- Keeps a glass lens in its tube. A comparator has two such places, with the same lens seat.
- Lens: Ø48, 6 thick at its rim, up to 40 g. A flat land 2.2 wide runs round its face; inside that the glass is polished and must not be touched.
- Tube: M50 × 1 inside, starting level with the lens's outer face and 8 long.
- In the longer tube the thread's outer end lies 74 deep, behind a Ø50.4 bore. The part has to be turned home from that end.
- Light passes through the middle, Ø44 wide. Stray reflections would reach the screen.
- The lens must come out again for cleaning.
- 400 a year.

Pressure belongs on the lens's flat land and nowhere else. The polished face ends at 48 − 2 × 2.2 = 43.6 mm, so the ring's bore is Ø44.5: it bears on 1.75 mm of land and stays clear of the Ø44 beam.

The ring is 5 mm high, which gives four full turns of M50 × 1 between its chamfers and leaves 3 mm of the tube's thread free. Half-millimetre chamfers help it to start squarely at the bottom of a deep bore.

Two slots, 2.5 mm wide and 1.2 deep, lie opposite each other in the outer face. A tubular spanner reaches them down the long tube, where fingers or a knurled rim would be of no use. It also undoes the ring for cleaning.

The ring is threaded on aluminium tube, parted off, faced and slotted. Black anodising dulls the edge that the light passes.

The model, in CadQuery:

```python
"""Small lens ring."""

import cadquery as cq

SMALL_THREAD = 50
RING_H = 5
RING_SLOT = (2.5, 1.2)

thread = SMALL_THREAD
height = RING_H

outside, inside = thread / 2, thread / 2 - 2.75

ring = (
    cq.Workplane("XZ")
    .polyline([
        (inside, 0),
        (outside - 0.5, 0),
        (outside, 0.5),
        (outside, height - 0.5),
        (outside - 0.5, height),
        (inside, height),
    ])
    .close()
    .revolve(360, (0, 0), (0, 1))
)

ring_slot = cq.Workplane("XY").box(
    thread + 2, RING_SLOT[0], RING_SLOT[1], centered=(True, True, False)
)

result = ring.cut(ring_slot)
```
